Cool one 11 W chip on a server board that hangs in oil.

Datum: centre of the chip, with z 0 on the board; mm.

1. The chip is 23 x 23 and its top is at z 2. A thin film of paste fills the joint.
2. Two sprung push pins, 3 mm, press the sink down. Their holes in the board are at x -11.5, y 19 and x 11.5, y -19.
3. An expansion card passes overhead at z 15.
4. The oil is at most 35 °C and rises along y; reckon with 150 W/m²K at the fins.
5. Keep the sink below 70 °C.
6. 2,000 a year.

The fins run along y with the oil, so the whole sink can be one aluminium 6063 section, extruded and sawn to length. The section is 31 wide: a 2 mm base with eleven fins, 1 thick and 7 high, at 3 pitch. It ends at z 11, 4 under the card.

Over 31 of length the fin sides give 11 x 2 x 7 x 31 = 4,770 mm². At 150 W/m²K, 11 W raises them about 15 K, to 50 °C. That leaves room for an error in the film figure.

The pins stand outside the finned square, at opposite corners. Pieces are therefore sawn 46 long. The mill takes the fins off both ends and cuts the base back to two ears, 8 wide, with a 3.2 hole in each. Two diagonal pins press evenly on the chip, and the other two corners stay free for parts on the board.

The model, in CadQuery:

```python
"""Chipset sink."""

import cadquery as cq

CHIPSET_PIN = (-11.5, 19)
CHIP_H, PAD_T, SINK_BASE, PIN_HOLE = 1.5, 0.5, 2, 3.2

CHIPSET_PINS = [CHIPSET_PIN, (-CHIPSET_PIN[0], -CHIPSET_PIN[1])]

SINK_Z = (CHIP_H + PAD_T, CHIP_H + PAD_T + SINK_BASE)
PCH_SIZE, PCH_LENGTH, PCH_EAR, PCH_FINS = 31, 46, 8, (11, 3, 1, 7)


def fins(count, pitch, fin, height):
    """The comb of a sink's section, from right to left."""
    return [
        (((count - 1) / 2 - i) * pitch + dx, SINK_Z[1] + dz)
        for i in range(count)
        for dx, dz in ((fin / 2, 0), (fin / 2, height), (-fin / 2, height), (-fin / 2, 0))
    ]


PCH_SECTION = [(-PCH_SIZE / 2, SINK_Z[0]), (PCH_SIZE / 2, SINK_Z[0]), *fins(*PCH_FINS)[1:-1]]

a, b = PCH_SIZE / 2, PCH_LENGTH / 2
half = [(-a, b), (PCH_EAR - a, b), (PCH_EAR - a, a), (a, a)]
mid_z = sum(SINK_Z) / 2

plate = (
    cq.Workplane("XY", origin=(0, 0, SINK_Z[0]))
    .polyline(half + [(-x, -y) for x, y in half])
    .close()
    .extrude(SINK_BASE)
    .edges(
        cq.selectors.NearestToPointSelector((PCH_EAR - a, a, mid_z))
        + cq.selectors.NearestToPointSelector((a - PCH_EAR, -a, mid_z))
    )
    .fillet(2.5)
    .edges("|Z and (>Y or <Y)")
    .fillet(3.5)
    .faces(">Z")
    .workplane(origin=(0, 0, 0))
    .pushPoints(CHIPSET_PINS)
    .hole(PIN_HOLE)
)

sink = (
    cq.Workplane("XZ")
    .polyline(PCH_SECTION)
    .close()
    .extrude(PCH_SIZE / 2, both=True)
    .union(plate)
)

result = sink
```
